A robot's two tracks use 130 of these, or 260,000 a year, running unlubricated on dry indoor floors. They hinge on steel pins 1.5 mm thick and 37 mm long, whose last 3 mm is knurled to 1.65 mm, and pupils must be able to drive a pin out. The sprocket has 14 teeth at 9.2 mm pitch, with seats of 1.8 mm radius, on two 2 mm discs centred 10 mm either side of the track's middle; the wheels have two 2 mm discs, 16 mm apart inside, that must run on the link and be kept from sliding off. Tension reaches 35 N, links bend 26 degrees round the wheels, and the side plate is 27 mm from the track's middle.

At 260,000 a year this is a moulding, and acetal slides on steel without grease. The mould parts on the plane of the pins, and side slides core the pin holes.

Four knuckles on one edge mesh with three on the next link. The four have 1.55 mm holes, which grip only the knurled end of a pin; the three have 1.7 mm holes and turn freely. The knuckles' 1.7 mm radius suits the sprocket's seats. The necks of these three are the weakest section, since the sprocket's windows cut into the outer two: at 35 N they carry 35 / ((4.45 + 2 x 1.85) x 1.7) = 2.5 MPa in plain tension. The pins pull 0.85 mm off the middle of the necks' thickness, which adds 6 x 35 x 0.85 / (8.15 x 1.7 x 1.7) = 7.6 MPa of bending. The sum is 10.1 MPa, and acetal yields at about 60.

Windows 2.6 mm wide let the 2 mm teeth through with 0.3 mm on each side. The wheel discs overlap them, but keep a 0.7 mm strip of web to run on. Two horns, 4.4 mm high, stand 0.3 mm inside the discs and keep the track on.

A grouser over the hinge, with eight thin ribs, grips the floor. The link is 41 mm wide, which leaves 6.5 mm to the side plate.

The part in FreeCAD (millimetres):

```python
"""Track link."""

import math

import FreeCAD as App
import Part
from FreeCAD import Vector

SHEET = 2  # deck, side plates, arms and discs
WHEEL_PILLAR = 16
SPROCKET_PILLAR = 18
PITCH = 9.2
TRACK_W = 41
KNUCKLE_R, KNUCKLE_W, KNUCKLE_PLAY = 1.7, 4.75, 0.3
HINGE_W, HINGE_BOSS_W = 7 * KNUCKLE_W, 37.4  # over the knuckles, and over the bosses at their ends
PIN_SNUG = 1.55
PIN_FREE = 1.7
PIN_MOUTH = 0.2
WEB_T = KNUCKLE_R  # the web lies between the inner face and the pins' plane
GROUSER_H, GROUSER_FOOT, GROUSER_TOP, GROUSER_BEVEL = 3.6, 1.25, 0.8, 1.8
RIB_T, RIB_RISE, RIB_SPLAY = 0.8, 0.3, (1, 2.3)  # a rib stands over the grouser, and runs from there at a slant: its two ends from the middle of its knuckle
WINDOW_X, WINDOW_W = (SPROCKET_PILLAR + SHEET) / 2, 2.6
HORN_T, HORN_L, HORN_H, HORN_TIP_R, HORN_PLAY, HORN_DRAFT = 2, 4, 6.1, 1.2, 0.3, 5
HORN_X = WHEEL_PILLAR / 2 - HORN_PLAY - HORN_T / 2
GROUSER_Z = KNUCKLE_R + 0.2  # its underside clears the next link's knuckles
SNUG_KNUCKLES = [k * KNUCKLE_W for k in (-3, -1, 1, 3)]
FREE_KNUCKLES = [k * KNUCKLE_W for k in (-2, 0, 2)]

clear = KNUCKLE_R + 0.25
half = HINGE_W / 2 - KNUCKLE_PLAY / 2
rib_l = PITCH - clear - 0.1
ribs = [[x + s * splay for splay in RIB_SPLAY] for x in SNUG_KNUCKLES for s in (-1, 1)][1:-1] + [[s * (half - RIB_T / 2)] * 2 for s in (-1, 1)]
knuckle_l = KNUCKLE_W - KNUCKLE_PLAY


def prism(points, width):
    """Profile of (y, z) points, extruded along x and centred on x = 0."""
    corners = [Vector(-width / 2, y, z) for y, z in points]
    return Part.Face(Part.makePolygon(corners + corners[:1])).extrude(Vector(width, 0, 0))


def barrel(left, right, y):
    """Round of a knuckle, from left to right along x."""
    return Part.makeCylinder(KNUCKLE_R, right - left, Vector(right, y, 0), Vector(-1, 0, 0))


def horn_outline(x, inset, z):
    """Rectangular section of a guide horn."""
    a, b = HORN_T / 2 - inset, HORN_L / 2 - inset
    corners = [Vector(x + i * a, PITCH / 2 + j * b, z) for i, j in ((-1, -1), (1, -1), (1, 1), (-1, 1))]
    return Part.makePolygon(corners + corners[:1])


# web and wings
web = Part.makeBox(TRACK_W, PITCH - 2 * clear, WEB_T, Vector(-TRACK_W / 2, clear, -KNUCKLE_R))
feet = []
for xs, y in ((SNUG_KNUCKLES, 0), (FREE_KNUCKLES, PITCH - clear)):
    for x in xs:
        feet.append(Part.makeBox(knuckle_l, clear, WEB_T, Vector(x - knuckle_l / 2, y, -KNUCKLE_R)))
web = web.multiFuse(feet)

# windows for the sprocket's teeth: the seat of a tooth is the bare knuckle
for x in (WINDOW_X, -WINDOW_X):
    web = web.cut(Part.makeBox(WINDOW_W, PITCH - KNUCKLE_R, WEB_T, Vector(x - WINDOW_W / 2, KNUCKLE_R, -KNUCKLE_R)))

parts = [barrel(x - knuckle_l / 2, x + knuckle_l / 2, PITCH) for x in FREE_KNUCKLES]
for x in SNUG_KNUCKLES:
    left, right = x - knuckle_l / 2, x + knuckle_l / 2
    # bosses round the pin's ends
    if x == SNUG_KNUCKLES[0]:
        left = -HINGE_BOSS_W / 2
    if x == SNUG_KNUCKLES[-1]:
        right = HINGE_BOSS_W / 2
    parts.append(barrel(left, right, 0))

# grouser, with bevelled ends
parts.append(prism([(-GROUSER_FOOT, GROUSER_Z), (GROUSER_FOOT, GROUSER_Z), (GROUSER_TOP, GROUSER_H - RIB_RISE), (-GROUSER_TOP, GROUSER_H - RIB_RISE)], 2 * half))
for x in SNUG_KNUCKLES:
    parts.append(Part.makeBox(knuckle_l, 2 * GROUSER_FOOT, GROUSER_Z, Vector(x - knuckle_l / 2, -GROUSER_FOOT, 0)))
for start, end in ribs:
    rib = prism([(-0.7, 0), (rib_l, 0), (rib_l, 0.5), (2.6, 1.8), (GROUSER_TOP, GROUSER_H), (-0.7, GROUSER_H)], RIB_T)
    rib.rotate(Vector(0, 0, 0), Vector(0, 0, 1), -math.degrees(math.atan2(end - start, rib_l)))
    rib.translate(Vector(start, 0, 0))
    parts.append(rib)
link = web.multiFuse(parts).removeSplitter()

for s in (1, -1):
    corners = [Vector(s * x, -PITCH, z) for x, z in ((half, GROUSER_H - GROUSER_BEVEL), (half, GROUSER_H), (half - GROUSER_BEVEL, GROUSER_H))]
    link = link.cut(Part.Face(Part.makePolygon(corners + corners[:1])).extrude(Vector(0, 2 * PITCH, 0)))

# guide horns, between the wheel discs
inset = (HORN_H - KNUCKLE_R) * math.tan(math.radians(HORN_DRAFT))
for x in (HORN_X, -HORN_X):
    horn = Part.makeLoft([horn_outline(x, 0, -KNUCKLE_R), horn_outline(x, inset, -HORN_H)], True, True)
    tip = [
        e for e in horn.Edges
        if all(abs(v.Z + HORN_H) < 0.01 for v in e.Vertexes)
        and abs(e.Vertexes[0].Y - e.Vertexes[-1].Y) < 0.01
    ]
    link = link.fuse(horn.makeFillet(HORN_TIP_R, tip))

for y, pin in ((0, PIN_SNUG), (PITCH, PIN_FREE)):
    link = link.cut(Part.makeCylinder(pin / 2, 2 * TRACK_W, Vector(-TRACK_W, y, 0), Vector(1, 0, 0)))
mouths = [
    e for e in link.Edges
    if isinstance(e.Curve, Part.Circle) and e.Curve.Radius < PIN_FREE / 2 - 0.01 and abs(e.Curve.Center.x) > half + 1
]
link = link.makeChamfer(PIN_MOUTH, mouths)

result = link
Part.show(result)
```
